- Holds the lower end of the hot wire in a Pirani vacuum gauge and carries its current, about 50 mA.
- Datum: the axis of the 6 mm bore, with z = 0 at the lower ends of two feedthrough pins and z upward.
- Pins: Fe-Ni-Co alloy, 0.6 mm thick, at x = ±1.27, y = 0. The feedthrough's face is at z = +3. This part joins the pin at +x.
- Hot wire: tungsten, 0.01 mm thick, 21 Ω, on the axis from z = −31.5 to −1.5. It is wound on and welded.
- The upper support, on the other pin, reaches x = 0.55 at z = −1.5. Touching it shorts the hot wire; the part must clear the steel bore too.
- Load: at most the hot wire's breaking pull, 2,500 MPa × 7.9e-5 mm² = 0.2 N, upward on the axis.
- Vacuum and dry, non-corrosive gas; room at 0 to 45 °C.
- 2,000 a year.

The support has to reach 31.5 mm below its pin without touching the bore, so I bend it from one 0.6 mm wire. Kovar matches the pin for spot welding. It also expands nearly as little as tungsten: over 45 K the 30 mm span changes by about 0.001 mm against the hot wire, where stainless steel would give 0.016 mm and upset the tension.

The upright is 34 mm long. That gives 2.5 mm of lap on the pin and stops 0.5 mm short of the feedthrough. Laid against the pin's outer side, it stands 1.8 mm from the axis and clears the wall by 0.9 mm.

The foot turns in with an inside radius of one wire diameter. It ends 2.3 mm from the upright's centreline, about 0.5 mm past the axis, which leaves straight wire for the winding and weld.

At 0.2 N the upright sees 0.2 × 1.8 = 0.36 N mm, or 17 MPa, and its foot swings about 0.2 mm inward, away from the wall. The part is cleaned for vacuum after bending.

CAD program (OpenSCAD, mm):

```openscad
// Long support. The origin is on the upright's axis, level with the foot's centreline; z is upward and the foot points to +x.
// In the brief's datum the part is turned half round z and its origin lies at x = 1.76, y = -0.35, z = -31.5.
// PIN_FOOT and FILAMENT_Z are heights over the gauge's sealing face, which lies 46.5 below the pins' lower ends.

$fn = 96;
eps = 0.01;

PIN_D = 0.6;
PIN_FOOT = 46.5;
PIN_BEND = 0.9;
PIN_TIP = 1.4;
PIN_LAP = 2.5;
FILAMENT_Z = 15;
length = PIN_FOOT + PIN_LAP - FILAMENT_Z;

module pin() {
    // upright leg
    translate([0, 0, PIN_BEND - eps])
        cylinder(d = PIN_D, h = length - PIN_BEND + eps);

    // bend
    translate([PIN_BEND, 0, PIN_BEND])
        rotate([90, 0, 0])
            rotate([0, 0, 180])
                rotate_extrude(angle = 90)
                    translate([PIN_BEND, 0])
                        circle(d = PIN_D);

    // tip
    translate([PIN_BEND - eps, 0, 0])
        rotate([0, 90, 0])
            cylinder(d = PIN_D, h = PIN_TIP + eps);
}

union() pin();
```
